- Splits two oil lines, "close" and "open", to three clamp cylinders.
- Each line: one hose in and three out, on M14 × 1.5 ports to ISO 9974-1. Banjo fittings are 20 mm across; one twin banjo per line carries two of its three outgoing hoses.
- The "close" line also needs an M10 × 1 port on top for a pressure gauge.
- Pressure: 135 bar. Hose bores are 5 to 8 mm.
- It stands on a flat steel seat, 76 × 76 mm, with M8 threads at (−30, 27) and (30, −27) mm from its middle.
- Dusty warehouse; the block is exposed.
- 30 a year.

Thirty blocks a year are milled and cross-drilled from S355 bar, then zinc-plated because they stand exposed. The block covers its seat, 76 × 76, and is 40 high.

Each line is one Ø8 drilling across the block, 14 mm to either side of the middle and 18 above the seat. Both of its ends are ports for outgoing hoses, so no drilling needs a plug. The feed comes in from the nearest end face and meets the drilling at a right angle. The gauge port drops on to the "close" drilling from above.

With the drillings 28 mm apart, two 20 mm banjos stand side by side with 8 mm between them. Every port has a 22 mm spot face, 1 deep, for its seal. The two Ø9 screw holes keep 4.5 mm of steel from the nearest port thread.

The part in build123d (millimetres):

```python
"""Manifold."""

import math
from collections import namedtuple
from build123d import *

COARSE = {6: 1, 8: 1.25, 10: 1.5, 12: 1.75, 16: 2, 20: 2.5, 24: 3}
PORT, PORT_PITCH, PORT_DEPTH = 14, 1.5, 13  # ISO 9974-1 port M14 x 1.5
SMALL_PORT = 10
Bore = namedtuple("Bore", "kind at along d depth pitch thread sink", defaults=(0, 0, 0))
DOWN = (0, 0, -1)
UP = (0, 0, 1)
NY = (0, -1, 0)


def drilled(at, d, depth, along=DOWN, sink=0):
    return Bore("drill", at, along, d, depth, sink=sink)


def spotfaced(at, d, depth, along=DOWN):
    return Bore("flat", at, along, d, depth)


def tapped(at, d, thread, along=DOWN, pitch=0, depth=0):
    """A thread of that length, in a hole three pitches deeper unless its depth is given."""
    pitch = pitch or COARSE[d]
    return Bore("tap", at, along, d, depth or thread + 3 * pitch, pitch, thread)


def port(at, along, depth=0):
    return tapped(at, PORT, PORT_DEPTH, along, PORT_PITCH, depth)


MANIFOLD_SIZE = (76, 76, 40)
GALLERY_X = 14
GALLERY_Z = 18
MANIFOLD_SCREWS = [(-30, 27), (30, -27)]
SPOT_FACE = 1  # under each fitting's seal
MANIFOLD_PORTS = [*(port((x, s * (MANIFOLD_SIZE[1] / 2 - SPOT_FACE), GALLERY_Z), (0, -s, 0)) for s in (1, -1) for x in (-GALLERY_X, GALLERY_X)),
                  *(port((s * (MANIFOLD_SIZE[0] / 2 - SPOT_FACE), 0, GALLERY_Z), (-s, 0, 0), 22) for s in (-1, 1)),
                  tapped((-GALLERY_X, 0, MANIFOLD_SIZE[2] - SPOT_FACE), SMALL_PORT, 10, pitch=1, depth=19)]
MANIFOLD_HOLES = [*(spotfaced(tuple(a - SPOT_FACE * b for a, b in zip(h.at, h.along)), 22, SPOT_FACE, h.along) for h in MANIFOLD_PORTS), *MANIFOLD_PORTS,
                  *(drilled(h.at, 8, MANIFOLD_SIZE[1] - 10, NY) for h in MANIFOLD_PORTS[:2]),
                  *(drilled((x, y, MANIFOLD_SIZE[2]), 9, MANIFOLD_SIZE[2] + 2) for x, y in MANIFOLD_SCREWS)]


def outline(corners):
    """A face through corners (x, y), or (x, y, radius) where they are rounded."""
    points, runs = [Vector(c[0], c[1]) for c in corners], []
    for k, corner in enumerate(corners):
        p = points[k]
        if len(corner) < 3:
            runs.append((p,))
            continue
        back, on = (points[k - 1] - p).normalized(), (points[(k + 1) % len(points)] - p).normalized()
        half = math.acos(back.dot(on)) / 2
        leg, crown = corner[2] / math.tan(half), corner[2] / math.sin(half) - corner[2]
        runs.append((p + back * leg, p + (back + on).normalized() * crown, p + on * leg))
    edges = []
    for run, following in zip(runs, runs[1:] + runs[:1]):
        if len(run) == 3:
            edges.append(Edge.make_three_point_arc(*run))
        if (following[0] - run[-1]).length > 1e-6:
            edges.append(Edge.make_line(run[-1], following[0]))
    face = Face(Wire(edges))
    return face if face.normal_at().Z > 0 else -face


def oblong(length, width, radius=0, at=(0, 0)):
    return outline([(at[0] + x * length / 2, at[1] + y * width / 2, *([radius] if radius else [])) for x, y in ((-1, -1), (1, -1), (1, 1), (-1, 1))])


def cut_holes(holes):
    for h in holes:
        core = h.d - h.pitch
        wall = [(h.sink / 2, 0), (h.d / 2, (h.sink - h.d) / 2)] if h.sink else [(h.d / 2, 0)]
        if h.kind == "tap":
            wall += [(h.d / 2, h.thread), (core / 2, h.thread)]
        tip = h.depth + (0 if h.kind == "flat" else core / 2 / math.tan(math.radians(59)))
        section = Plane(origin=h.at, z_dir=h.along) * (Plane.XZ * outline([(0, 0), *wall, (core / 2, h.depth), (0, tip)]))
        revolve(section, Axis(h.at, h.along), mode=Mode.SUBTRACT)


with BuildPart() as piece:
    extrude(oblong(*MANIFOLD_SIZE[:2]), amount=MANIFOLD_SIZE[2], dir=UP)
    cut_holes(MANIFOLD_HOLES)

result = piece.part
```
